Design the screw that drives a door lock plunger, together with its gear. Datum: the gear's rear face, z = 0, positive toward the plunger.

- The pinion has 8 teeth, module 0.7, 20 degrees, shifted by +0.5. It is 12.25 mm away, with teeth from z = -0.35 to 7.65. Behind them its cup comes within 2.45 mm of your axis.
- The ratio should be near 3.4.
- Front bearing: bore 5.8, z = 8.65 to 11.55; it must slip on over the thread, and its rear face takes the pull.
- Rear bearing: bore 3, z = -7.15 to -10.15, with a 0.5 mm washer ahead of it that takes the push.
- The plunger's nut will copy your thread. It works between z = 15.7 and 51.7, and a web comes to z = 53.45.

Torque is 0.1 N m at stall, and 0.43 N m with 220 N in a knock. 20 mm of travel may take three turns. A hand on the plunger must be able to spin the screw. 100,000 a year, greased.

A hand must drive this screw backwards, so the lead comes first. 7.2 mm makes 20 mm in 2.8 turns and gives 26 degrees on the 4.7 mm mean diameter, far above a friction angle of about 6.6. Four starts keep the thread only 0.9 mm deep at that lead.

The crests measure 5.6 mm, like the front journal, so the bearing slips over them. In a knock, 0.43 N m puts about 40 MPa of shear into the 3.8 mm core. Plain acetal yields near that, so I use PA6 with 30% glass.

Gear and screw are one moulding. Four slides each form a quarter of the thread, and flanks of 30 degrees let them leave it. The gear has 27 teeth shifted by -0.5, which fits the centre distance, and is hollowed to a 2 mm web and rim. Behind it, a 4.2 mm shank clears the pinion's cup by 0.4 mm. A 7.4 mm collar passes the pull to the front bearing.

The part in FreeCAD (millimetres):

```python
"""Lead screw. Gear, journals and thread in one piece; the thread passes through the front bearing."""

from math import acos, cos, degrees, pi, radians, sin, tan
import FreeCAD as App
import Part
from FreeCAD import Vector

DRAFT = 1
FINE_DRAFT = 0.5
GAP = 0.1
SLIDE_PLAY = 0.15
BEARING_T = 2
FRONT_STOP_Y = 2.5
STROKE = 20
BUFFER_L = 21
MODULE = 0.7
GEAR_Z = 27
SHIFT = 0.5
BACKLASH = 0.12
PRESSURE_ANGLE = 20
MOTOR_Y = 65.5
THREAD_D = 5.6
ROOT_D = 3.8
LEAD = 7.2
STARTS = 4
FLANK = 30
THREAD_END = 2
GEAR_Y, GEAR_W, GEAR_WEB, GEAR_RIM_D, THRUST_D = 55.2, 8, 2, 12.5, 7.4
SHANK_D = 4.2
REAR_JOURNAL_D = 2.8
WASHER_T = 0.5
PLATE_T = 1
REAR_STOP_Y = FRONT_STOP_Y + STROKE + BUFFER_L
PLATE_Y = REAR_STOP_Y + BEARING_T + GAP / 2
THRUST_Y = PLATE_Y + PLATE_T + SLIDE_PLAY
MOTOR_RIB_Y = MOTOR_Y - GAP - BEARING_T
BUSH_Y = MOTOR_RIB_Y - GAP / 2
WASHER_Y = BUSH_Y - PLATE_T


def polar(r, angle):
    return Vector(r * cos(radians(angle)), r * sin(radians(angle)), 0)


def arc(a, b, c):
    return Part.Arc(a, b, c).toShape()


def spline(points):
    curve = Part.BSplineCurve()
    curve.interpolate(points)
    return curve.toShape()


def thread(start, end, play=0):
    """The right-hand trapezoidal thread along z; with play, it is the room in the nut."""
    root, mean, crest = ROOT_D / 2 + play, (ROOT_D + THREAD_D) / 4, THREAD_D / 2 + play
    phase = 360 * start / LEAD
    pitch_angle = 360 / STARTS

    def at(r, side, turn):
        half = LEAD / STARTS / 4 - GAP / 2 + 0.8 * play - (r - mean) * tan(radians(FLANK))
        return polar(r, turn + phase + 360 * side * half / LEAD)

    edges = []
    for k in range(STARTS):
        turn = k * pitch_angle
        edges += [
            arc(at(root, -1, turn), at(mean, -1, turn), at(crest, -1, turn)),
            arc(at(crest, -1, turn), polar(crest, turn + phase), at(crest, 1, turn)),
            arc(at(crest, 1, turn), at(mean, 1, turn), at(root, 1, turn)),
            arc(at(root, 1, turn), polar(root, turn + phase + pitch_angle / 2), at(root, -1, turn + pitch_angle)),
        ]

    # A straight spine, with a helix to turn the section
    length = end - start
    sweep = Part.BRepOffsetAPI.MakePipeShell(Part.makePolygon([Vector(0, 0, 0), Vector(0, 0, length)]))
    sweep.setAuxiliarySpine(Part.makeHelix(LEAD, length, 1), True, 0)
    sweep.add(Part.Wire(edges))
    sweep.build()
    sweep.makeSolid()
    return sweep.shape().translated(Vector(0, 0, start))


def teeth(count, shift, addendum=1):
    """Outline of an involute spur gear with fully rounded roots, and a tooth on x."""
    pitch = MODULE * count / 2
    base, root, tip = pitch * cos(radians(PRESSURE_ANGLE)), pitch + MODULE * (shift - 1.25), pitch + MODULE * (shift + addendum)
    thick = MODULE * (pi / 2 + 2 * shift * tan(radians(PRESSURE_ANGLE))) - BACKLASH / 2

    def roll(r):
        angle = acos(min(base / r, 1))
        return tan(angle) - angle

    def at(r, side, turn):
        return polar(r, turn + side * degrees(thick / 2 / pitch + roll(pitch) - roll(r)))

    radii = [base + (tip - base) * k / 5 for k in range(6)]
    edges = []
    for turn in [360 * k / count for k in range(count)]:
        edges += [
            spline([at(r, -1, turn) for r in radii]),
            Part.LineSegment(at(tip, -1, turn), at(tip, 1, turn)).toShape(),
            spline([at(r, 1, turn) for r in reversed(radii)]),
            arc(at(base, 1, turn), polar(root, turn + 180 / count), at(base, -1, turn + 360 / count)),
        ]
    return Part.Wire(edges)


thrust, shoulder, start = GEAR_Y - THRUST_Y, GEAR_Y - WASHER_Y + WASHER_T + SLIDE_PLAY, GEAR_Y - REAR_STOP_Y

gear = Part.Face(teeth(GEAR_Z, -SHIFT)).extrude(Vector(0, 0, GEAR_W))
recess_h = GEAR_W - GEAR_WEB
recess = Part.makeCone(GEAR_RIM_D / 2, GEAR_RIM_D / 2 - recess_h * tan(radians(DRAFT)), recess_h)

shank_end_r = SHANK_D / 2 - (GEAR_W - shoulder) * tan(radians(FINE_DRAFT))
profile = Part.makePolygon([
    Vector(0, 0, GEAR_Y - MOTOR_Y),
    Vector(REAR_JOURNAL_D / 2, 0, GEAR_Y - MOTOR_Y),
    Vector(REAR_JOURNAL_D / 2, 0, shoulder),
    Vector(shank_end_r, 0, shoulder),
    Vector(SHANK_D / 2, 0, GEAR_W),
    Vector(THRUST_D / 2, 0, GEAR_W),
    Vector(THRUST_D / 2, 0, thrust),
    Vector(THREAD_D / 2, 0, thrust),
    Vector(THREAD_D / 2, 0, start),
    Vector(0, 0, start),
    Vector(0, 0, GEAR_Y - MOTOR_Y),
])
shaft = Part.Face(profile).revolve(Vector(0, 0, 0), Vector(0, 0, 1), 360)

result = gear.cut(recess).fuse(shaft).fuse(thread(start, GEAR_Y - THREAD_END))
Part.show(result)
```
